The pointer of a small gauge turns on this toothed shaft. All heights are from the front face of the movement's rear plate.

- Rear plate: 0.7 mm hole, 0.8 thick, with a socket right behind it.
- Front plate: from 2.7 to 3.7, hole 1.3 mm.
- Driving sector: part of a 54-tooth wheel, module 0.3, 20 degrees, profile shift -0.5, at 9.3 mm centres, its teeth from 1.1 to 1.6. We want a ratio of 6.75.
- A hairspring with a 1.6 mm inner coil is spot welded on at 0.55.
- The pointer's hub, bore 0.9 and 1.9 long, is pressed on until it meets a stop at 4.0. Its front face is at 5.9, and the shaft must end below that.

The shaft turns up to 351 degrees, without oil, under the spring's light torque. Annual need: 3,000.

The ratio asks for 54 / 6.75 = 8 teeth. So few would be badly undercut with a standard profile, so the teeth are shifted by +0.5, which matches the sector's -0.5 and keeps the 9.3 mm centres. The tip circle is 3.2 mm.

Teeth and shaft are one piece of 304, turned, hobbed and passivated. The steel takes the spring's weld and runs dry. The shaft beside the teeth is 1.6 mm, below the 1.95 mm tooth roots, so the hob runs out freely and the spring has its seat.

The rear pivot is 0.66 mm and stops 0.2 mm short of the socket. The front journal is 1.26 mm, because it must also form the hub's shoulder at 4.0. Both plates leave 0.1 mm of end play. In front, the seat is 0.915 mm, 0.015 over the hub's bore, with a tapered lead that starts the hub straight. It ends at 5.5.

CAD program (build123d, mm):

```python
"""Pinion."""

from math import acos, cos, degrees, pi, radians, tan
from build123d import *

UP = (Align.CENTER, Align.CENTER, Align.MIN)
DOWN = (Align.CENTER, Align.CENTER, Align.MAX)
PLAY = 0.04
BREAK, FINE_BREAK = 0.2, 0.1


def polar(radius, angle):
    return Vector(radius, 0).rotate(Axis.Z, angle)


DIAL_Z = 14.8
POINTER_Z = 16
POINTER_T = 0.3
HUB_BORE = 0.9
PIPE_L = 1.2
HUB_GRIP = 0.015
HUB_Z = POINTER_Z + POINTER_T
SHOULDER_Z = HUB_Z - PIPE_L
PLATE_T = 0.8
BRIDGE_T = 1
PLATE_GAP = 2.7
PIVOT_D, JOURNAL_D, END_SHAKE = 0.7, 1.3, 0.1
MODULE, PRESSURE_ANGLE, SHIFT, BACKLASH = 0.3, 20, 0.5, 0.03
PINION_TEETH = 8
PINION_D, PINION_W, COLLET_D = 3.2, 1.6, 1.6
SPINDLE_END_Z, SPINDLE_LEAD = 16.6, 0.25
BRIDGE_Z = DIAL_Z - BRIDGE_T
FLOOR_Z = BRIDGE_Z - PLATE_GAP
PIVOT_L = PLATE_T - BREAK  # short of the socket behind the plate


def tooth_gap(teeth, shift):
    """One involute gap, centred on +X."""
    pitch_r, slope = MODULE * teeth / 2, radians(PRESSURE_ANGLE)
    base_r, root_r, top_r = pitch_r * cos(slope), pitch_r + MODULE * (shift - 1.25), pitch_r + MODULE * (shift + 1.02)
    width = MODULE * (pi / 2 - 2 * shift * tan(slope)) + BACKLASH

    def flank(r):
        roll = acos(min(base_r / r, 1))
        return polar(r, degrees(width / 2 / pitch_r + tan(roll) - roll - tan(slope) + slope))

    foot_r = max(base_r, root_r + MODULE / 4)
    with BuildSketch() as gap:
        with BuildLine():
            Polyline((root_r, 0), flank(root_r), flank(foot_r))
            ThreePointArc(flank(foot_r), flank((foot_r + top_r) / 2), flank(top_r))
            Line(flank(top_r), (top_r + MODULE, 0))
            mirror(about=Plane.XZ)
        make_face()
    return gap.sketch


seat = (HUB_BORE + HUB_GRIP) / 2
with BuildPart() as pinion:
    gap = tooth_gap(PINION_TEETH, SHIFT)
    with BuildSketch(Plane.XY.offset(PLATE_GAP - BREAK - PINION_W)):
        Circle(PINION_D / 2)
        with PolarLocations(0, PINION_TEETH):
            add(gap, mode=Mode.SUBTRACT)
    extrude(amount=PINION_W)
    with Locations((0, 0, END_SHAKE)):
        Cylinder(COLLET_D / 2, PLATE_GAP - 2 * END_SHAKE, align=UP)
        Cylinder((PIVOT_D - PLAY) / 2, PIVOT_L + END_SHAKE, align=DOWN)
    chamfer(pinion.edges().sort_by(Axis.Z)[0], FINE_BREAK)
    with Locations((0, 0, SHOULDER_Z - FLOOR_Z)):
        Cylinder((JOURNAL_D - PLAY) / 2, SHOULDER_Z - BRIDGE_Z + END_SHAKE, align=DOWN)
        Cylinder(seat, SPINDLE_END_Z - SPINDLE_LEAD - SHOULDER_Z, align=UP)
    with Locations((0, 0, SPINDLE_END_Z - FLOOR_Z)):
        Cone(seat, seat - FINE_BREAK, SPINDLE_LEAD, align=DOWN)

result = pinion.part
```
